High on the truck a small welded steel bridge joins two posts and carries the navigation scanner's tube between them. Design its floor, which ties the three lower pipe clamps to the bridge. 150 a year.

Datum: the midpoint between the posts' axes; rearward is positive. All three pipes are 73 mm in diameter: posts at ±283 mm, the scanner tube in the middle at −75 mm. Each has a clamp half under the floor, reaching 46 mm behind its pipe's axis and ending in a nose 64 mm wide.

On top stand an upright rear wall, from 40 to 46.4 mm back and 436 mm wide, and two side walls that run forward from its ends to −36 mm.

A fitter leaning on the scanner puts 1 kN, fore and aft, on the middle clamp. The pipes must not be touched, or the clamps will not grip.

The middle clamp sits forward and the outer two sit back, so a straight strip cannot reach all three. One flat plate with a broad middle and two narrow wings can. I laser cut it from 6.35 mm S235 and weld it to the walls above and the clamp halves below.

Behind every pipe the edge stays 2 mm clear. That still leaves a 7.5 mm overlap with each clamp's nose, enough for a weld. The middle is 436 mm wide and fills the space between the side walls' outer faces. The wings run on behind the posts to 323 mm from the centre.

The rear edge stands about 19 mm behind the wall, a ledge for its outer weld.

The fitter's 1 kN runs mostly in the plate's own plane. It acts about 11 mm off the plate's middle, so 11 N·m bends it across the 64 mm nose: 26 MPa.

The model, in build123d:

```python
"""Bridge sole. y runs rearward from 60 ahead of the midpoint between the posts' axes; the underside is z = 0."""

import math
from build123d import *

T6 = 6.35
POST_X = 283
POST_Y = 60
POST_D = 73.025
BRIDGE_X = 218
CLAMP_W = 116
NAV_Y = -15


def shape(points, mode=Mode.ADD):
    """Sketch: a polygon; a third number rounds that corner."""
    face = Face(Wire.make_polygon([(p[0], p[1], 0) for p in points]))
    for u, v, radius in (p for p in points if len(p) > 2 and p[2]):
        face = face.fillet_2d(radius, [min(face.vertices(), key=lambda c: math.hypot(c.X - u, c.Y - v))])
    add(face, mode=mode)


def mirrored(points):
    """The whole outline from its half at positive u."""
    return points + [(-p[0], *p[1:]) for p in reversed(points) if p[0]]


back = POST_Y + POST_D / 2 + 2
with BuildPart() as plate:
    with BuildSketch():
        shape(mirrored([(CLAMP_W / 2, NAV_Y + POST_D / 2 + 2), (BRIDGE_X, NAV_Y + POST_D / 2 + 2), (BRIDGE_X, back - 18), (BRIDGE_X + 22, back),
                        (POST_X + 40, back, 5), (POST_X + 40, 125, 15)]))
    extrude(amount=T6)

result = plate.part
```
